Needed: the pivot pin between a gripper's link and its fingertip, 200 a year.

- The link ends in a fork 21 mm wide outside, with a slot of 11.2 mm and a 5 mm bore through both prongs.
- Between the prongs sits the fingertip, on two polymer bushes of 5 mm bore. Each is 4 mm long, and their middles are 3.5 mm from the link's middle.
- The fingertip swings by 43 degrees at each stroke.
- The worst load across the pin is 440 N, when one finger alone takes the drive's peak on the end of its pad.
- The pin must not wander sideways, and must come out with a hand key for service.
- Dry rooms, no lubrication.

A plain dowel would suit the bushes but could creep out, and retaining rings would need pliers instead of a key. I turn a pin as long as the fork is wide, 21 mm, and tap both ends M3. The heads of two button screws, 5.7 mm across, overlap the 5 mm bore and keep it in. Screws this short hardly stretch, and the swinging could work them loose, so they go in with medium thread lock, which a hand key still breaks.

The diameter is 4.98 mm, a sliding fit. Each prong takes 220 N about 4.5 mm from the middle of its bush, so the pin bends with 1000 N mm. The threads are 6.9 mm deep and just reach that section, where the hollow pin has 10.5 mm³: 95 MPa. Free-cutting 303 stainless bears that unhardened and runs dry without rust. The ends have 0.3 mm chamfers, to enter the bushes.

CAD program (CadQuery, mm):

```python
"""Tip pin."""

import cadquery as cq

PITCH = {1.6: 0.35, 2: 0.4, 2.5: 0.45, 3: 0.5, 4: 0.7, 8: 1.0, 10: 0.75, 12: 1.0}  # M8, M10 and M12 are fine threads; this pin uses M3
LINK_W = 21
TIP_PIN_D = 5
SHAFT_PLAY = 0.02
TIP_PIN_THREAD = (3, 6.9)
PIN_CHAMFER = 0.3


def core_depth(size, depth):
    return depth + 2.5 * PITCH[size]


def tapped(body, end, size, depth):
    """A blind thread, and the tap drill's hole beyond it."""
    return (
        body.faces(end).workplane(origin=(0, 0, 0))
        .hole(size, depth)
        .faces(end).workplane(origin=(0, 0, 0))
        .hole(size - PITCH[size], core_depth(size, depth))
    )


def pivot_pin(d, half, size, depth):
    r = (d - SHAFT_PLAY) / 2
    pin = cq.Workplane("XY").circle(r).extrude(half, both=True).faces("|Z").edges().chamfer(PIN_CHAMFER)
    for end in (">Z", "<Z"):
        pin = tapped(pin, end, size, depth)
    return pin


result = pivot_pin(TIP_PIN_D, LINK_W / 2, *TIP_PIN_THREAD)
```
